One upright each side of a washing robot's frame; it also carries an arm's drive. 40 a year. Datum: the arm's axis, y back, z up.

- Bearing housing: nose 58, M5 at (−24.1, ±25.4), (15.6, ±31.3), two 5 mm dowels at (±35, 0)
- Motor posts, 8 mm spigots: (±36, −52), (±36, −92); gear centres within 0.03
- Cross tubes, 30 square, welded on: (−85, −765), (215, −765), (−85, −269), (218, −277)
- Panels, M4: y 200 and 220 at z −755, −345, −265, 55; (−85, −755)
- Housing, M4: (−87, −339), (−87, −119), (−79, 22.5), (53, 60.2), (157, −119), (157, −339)
- Board, M3: y −8, 52, 112 at z −245, −165
- Posts, M6 from inside: (−67, −385), (137, −425)
- Cable grommet, 22: (−50, −263)

Room: y −100 to 240, z −795 up to the underside of a rim, 48.5 above the axis at y = −97, rising 1 in 5. Torque 17 N m. Wet.

Frame upright and drive plate in one piece saves a bracket, and no joint in the frame then shifts the gears' centres. I take 6 mm stainless 304: it welds to the tubes, holds M5 threads and needs no paint. It is laser-cut without the seats for dowels and posts, then tapped. A laser places holes only to about 0.1 mm, and a reamer follows the hole that it finds. So those five holes are drilled, bored and reamed in one clamping on a mill, which also cuts the slot. All holes go right through, so one plate fits either side.

Two dowels in two round holes would fight over their spacing. The rear hole is a reamed 5 mm; the front one is a slot of 6 × 5.03 mm that points at it. Its length takes up the scatter, and its flanks hold the height that sets the gears. Between slot and nose hole 35 − 3 − 29.15 = 2.85 mm of metal remains. That will do, since the four screws carry the torque by friction.

Three windows with 20 mm corners take 3.9 kg out of each plate, and leave webs past the tubes and the drive.

Three M4 panel holes meet the seams of the rear tubes: (200, −755) lies on the lower tube's edge, (220, −265) on the upper tube's wall and (200, −265) 1.5 mm beside it. A seam all round would run into their threads. So I stop it 6 mm short of each of these holes' centres on either side, round the tube's corner too. With two such gaps the upper tube still keeps about four fifths of its seam. After welding, the three threads are chased from outside with a bottoming tap, since a tube's wall stands behind two of them, and neutral silicone closes the gaps against water.

CAD program (build123d, mm):

```python
"""Side plate. Its x and y are the brief's y and z, but from the machine's own origin: the arm's axis is at (210, 845)."""

import math
from build123d import *

Z = Vector(0, 0, 1)
CUT = Mode.SUBTRACT
ON_END = (Align.CENTER, Align.CENTER, Align.MIN)
CLEAR = {2: 2.4, 2.5: 2.9, 3: 3.4, 4: 4.5, 5: 5.5, 6: 6.6, 8: 9}  # clearance holes of metric screws


def sin(degrees):
    return math.sin(math.radians(degrees))


def cos(degrees):
    return math.cos(math.radians(degrees))


def tan(degrees):
    return math.tan(math.radians(degrees))


def polar(r, degrees, centre=(0, 0)):
    return (centre[0] + r * cos(degrees), centre[1] + r * sin(degrees))


def facing(at, way, across=None):
    """The place at `at` whose z points along `way`."""
    return Plane(origin=at, x_dir=across, z_dir=way).location


def rod(at, way, d, length, mode=Mode.ADD):
    with Locations(facing(at, way)):
        Cylinder(d / 2, length, align=ON_END, mode=mode)


def bore(at, way, d, depth):
    rod(at, way, d, depth, CUT)


def outline(corners):
    """A face through corners (x, y) or (x, y, radius)."""
    edges, count, ends = [], len(corners), []
    for k, corner in enumerate(corners):
        at, radius = Vector(*corner[:2]), corner[2] if len(corner) > 2 else 0
        back, on = ((Vector(*corners[(k + step) % count][:2]) - at).normalized() for step in (-1, 1))
        half = back.get_angle(on) / 2
        leg = radius / tan(half)
        ends.append((at + back * leg, at + (back + on).normalized() * (radius / sin(half) - radius), at + on * leg) if radius else (at, None, at))
    for k, (start, crown, end) in enumerate(ends):
        if crown is not None:
            edges.append(Edge.make_three_point_arc(start, crown, end))
        if (ends[(k + 1) % count][0] - end).length > 1e-6:
            edges.append(Edge.make_line(end, ends[(k + 1) % count][0]))
    face = Face(Wire(edges))
    return face if face.normal_at().Z > 0 else -face


def box_outline(xs, ys, r):
    return [(xs[0], ys[0], r), (xs[1], ys[0], r), (xs[1], ys[1], r), (xs[0], ys[1], r)]


def slab(corners, plane, start, end, mode=Mode.ADD):
    """An outline on a plane, extruded from `start` to `end` along the plane's normal."""
    extrude(plane.offset(start) * (outline(corners) if isinstance(corners, list) else corners), end - start, dir=plane.z_dir, mode=mode)


def only(part):
    return part.part.solid()


CAP_HEADS = {2: (3.8, 1.5), 3: (5.5, 2.5), 4: (7, 3), 5: (8.5, 4), 6: (10, 5)}  # head, key
rim_line = [(-60, 760), (45, 884, 40), (760, 1027)]  # y, z and radius of the rim seen from the side
basin_wall = 4
axis_y, axis_z = 210, 845  # the swing axis, through the ears


def rim_at(y):
    (y0, z0, _), (y1, z1) = rim_line[1:]
    return z0 + (y - y0) * (z1 - z0) / (y1 - y0)


knob_ats = [(143, 460), (347, 420)]
housing_screws = [(123, 506), (123, 726), (131, 867.5), (263, 905.2), (367, 726), (367, 506)]
side_plate_t = 6
panel_bottom = 50
back_seam_y = 420
side_screws_y, back_screws_y = back_seam_y - 10, back_seam_y + 10
lower_screw_zs, upper_screw_zs = (90, 500), (580, 900)
swing_limits = (-60, 70)
side_plate_ys = (113, 445)
swing_flange_r, swing_wheel_turn, buffer_r, buffer_angle = 35, -120, 36, 180
swing_buffer = (12, 8)
buffer_reach = (swing_buffer[0] + CAP_HEADS[5][0]) / 2
buffer_lead = math.degrees(math.acos((buffer_r**2 + swing_flange_r**2 - buffer_reach**2) / (2 * buffer_r * swing_flange_r)))
swing_stop_angles = [90 - limit + swing_wheel_turn + buffer_angle + way * buffer_lead for limit, way in zip(swing_limits, (1, -1))]
swing_flange_screws = [polar(swing_flange_r, side * a, (axis_y, axis_z)) for side in (1, -1) for a in swing_stop_angles]
swing_dowels, swing_dowel_d, post_spigot = [polar(swing_flange_r, a, (axis_y, axis_z)) for a in (0, 180)], 5, 8  # the dowels and the posts' spigots set the gears' centres
dowel_slot_at, dowel_slot = swing_dowels[1], (swing_dowel_d + 1, swing_dowel_d + 0.03, 2)  # length, width, corner radius
swing_posts = [(axis_y + y, axis_z + z) for y in (-36, 36) for z in (-52, -92)]
board_size = (130, 90)
board_holes = [(x * (board_size[0] / 2 - 5), y * (board_size[1] / 2 - 5)) for x in (-1, 0, 1) for y in (-1, 1)]
side_board_at, side_cable_at = (262, 640), (160, 582)
swing_nose_d = 58


def side_plate_taps():
    # The rear tubes' weld seams stop 6 short of the centres of (410, 90), (410, 580) and (430, 580); these threads are chased after welding.
    small = [*housing_screws, *((y, z) for y in (side_screws_y, back_screws_y) for z in lower_screw_zs + upper_screw_zs), (side_plate_ys[0] + 12, lower_screw_zs[0])]
    return [*((*at, 4) for at in small), *((*at, 5) for at in swing_flange_screws), *((side_board_at[0] + y, side_board_at[1] + z, 3) for y, z in board_holes)]


def side_plate_seats():
    """Its reamed holes."""
    return [*((*at, swing_dowel_d) for at in swing_dowels), *((*at, post_spigot) for at in swing_posts)]


y0, y1 = side_plate_ys
under_rim = basin_wall + 2
with BuildPart() as plate:
    slab([(y0, panel_bottom + 5, 5), (y1, panel_bottom + 5, 5), (y1, rim_at(y1) - under_rim, 10), (y0, rim_at(y0) - under_rim, 10)], Plane.XY, 0, side_plate_t)
    for ys, zs in (((160, 385), (125, 395)), ((175, 315), (465, 545)), ((275, 345), (715, 870))):
        slab(box_outline(ys, zs, 20), Plane.XY, 0, side_plate_t, CUT)
    for y, z, d in [(axis_y, axis_z, swing_nose_d + 0.3), (*side_cable_at, 22), *((*at, CLEAR[6]) for at in knob_ats), *side_plate_taps(), *side_plate_seats()]:
        bore((y, z, 0), Z, d, side_plate_t)
    with BuildSketch():
        with Locations(dowel_slot_at):
            RectangleRounded(*dowel_slot)
    extrude(amount=side_plate_t, mode=CUT)

result = only(plate)
```
